- A bought screw presenter of about 3 kg stands on this piece, between two moving tables.
- Datum: machine's middle for x, front edge for y, deck for z.
- Presenter: slotted feet for M3 screws at x ±63.5, y 462 and 557. Its pick point is 68 mm above the feet and must lie 80 mm above the deck.
- Deck: two 3 mm steel lids that meet at x 0. M4 threads lie at x ±45: at y 470 in a frame bar under the lids, at y 590 in nuts under the lids.
- A cable comes up at x 0, y 646, through a grommet 13 mm across.
- The tables' saddles pass 92 mm either side of the middle.
- The hopper is filled by hand; the presenter must not shift.
- One in each machine, 300 a year.

The pick height sets the thickness: 80 - 68 = 12 mm. A folded sheet riser would be lighter, but it would give when the hopper is filled, and the pick point would move. A solid 6061 plate, faced on both sides, holds the height and bridges the seam between the lids.

At 134 mm wide it leaves 3.5 mm outside the centres of the M3 threads and stays 25 mm clear of the saddles. It is 200 mm long, from y 433 to 633, and ends 6.5 mm before the grommet.

Four counterbores, 5 mm deep, sink the M4 heads so that the presenter stands over them. The 7 mm left below each head is solid clamping length. The presenter's M3 threads go right through, so they need no blind tapping. Profile, holes and threads are cut in one clamping, and the plate is then turned over and faced.

The part in build123d (millimetres):

```python
"""Presenter plate. Origin under its middle, on the deck, 533 behind the machine's front edge."""

from build123d import *

UP = (0, 0, 1)
SIDES = (-1, 1)
PITCH = {2: 0.4, 3: 0.5, 4: 0.7, 5: 0.8, 6: 1, 8: 1.25}
CORE = {3: 2.5, 4: 3.3, 5: 4.2, 6: 5, 8: 6.8}
CLEAR = {2: 2.4, 3: 3.4, 4: 4.5, 5: 5.5, 6: 6.6, 8: 9}
SEAT = {3: 6, 4: 7.5, 5: 9.5, 6: 11}
DRILL_POINT = 0.3  # height of a drill's point over its diameter
MID_MEMBER_Y = (290, 470)
PRESENTER_FRONT = 437
RISER, RISER_Y = (134, 200, 12), 533
RISER_SCREWS = [(s * 45, y) for s in SIDES for y in (MID_MEMBER_Y[1], 590)]
PRESENTER_SCREWS = [(s * 63.5, y) for s in SIDES for y in (25, 120)]
HOLE_TABLE = []  # every hole of the piece being built, for the machinist


def facing(at, way, across=None):
    """A place whose z axis points the given way."""
    return Location(Plane(origin=at, x_dir=across, z_dir=way))


def spun(profile):
    return Solid.revolve(Face(Wire.make_polygon([(r, 0, z) for r, z in profile])), 360, Axis.Z)


def sink_holes(points, way, profile, **sizes):
    """Cuts a hole of this half profile (radius, depth) at each point of a face that looks the given way."""
    with Locations(*[facing(p, way) for p in points]):
        add(spun([(0, 0), *((r, -depth) for r, depth in profile)]), mode=Mode.SUBTRACT)
    HOLE_TABLE.extend(dict(at=tuple(p), way=tuple(way), outer=2 * profile[0][0], **sizes) for p in points)


def counterbored(points, way, m, depth, seat):
    r, big = CLEAR[m] / 2, SEAT[m] / 2
    sink_holes(points, way, [(big, 0), (big, seat), (r, seat), (r, depth), (0, depth)], kind="counterbored", d=CLEAR[m], depth=depth, through=True, seat=seat)


def tapped(points, way, m, thread, through=False):
    """A blind thread is drilled three pitches deeper."""
    depth = thread if through else thread + 3 * PITCH[m]
    bottom = [(0, depth)] if through else [(CORE[m] / 2, thread), (CORE[m] / 2, depth), (0, depth + DRILL_POINT * CORE[m])]
    sink_holes(points, way, [(m / 2, 0), (m / 2, thread), *bottom], kind="tapped", d=CORE[m], depth=depth, through=through, m=m, thread=thread)


def level(points, z):
    return [(x, y, z) for x, y in points]


def shifted(points, du, dv):
    return [(u + du, v + dv) for u, v in points]


with BuildPart() as plate:
    Box(*RISER, align=(Align.CENTER, Align.CENTER, Align.MIN))
    counterbored(level(shifted(RISER_SCREWS, 0, -RISER_Y), RISER[2]), UP, 4, RISER[2], 5)
    tapped(level(shifted(PRESENTER_SCREWS, 0, PRESENTER_FRONT - RISER_Y), RISER[2]), UP, 3, RISER[2], True)

result = plate.part
```
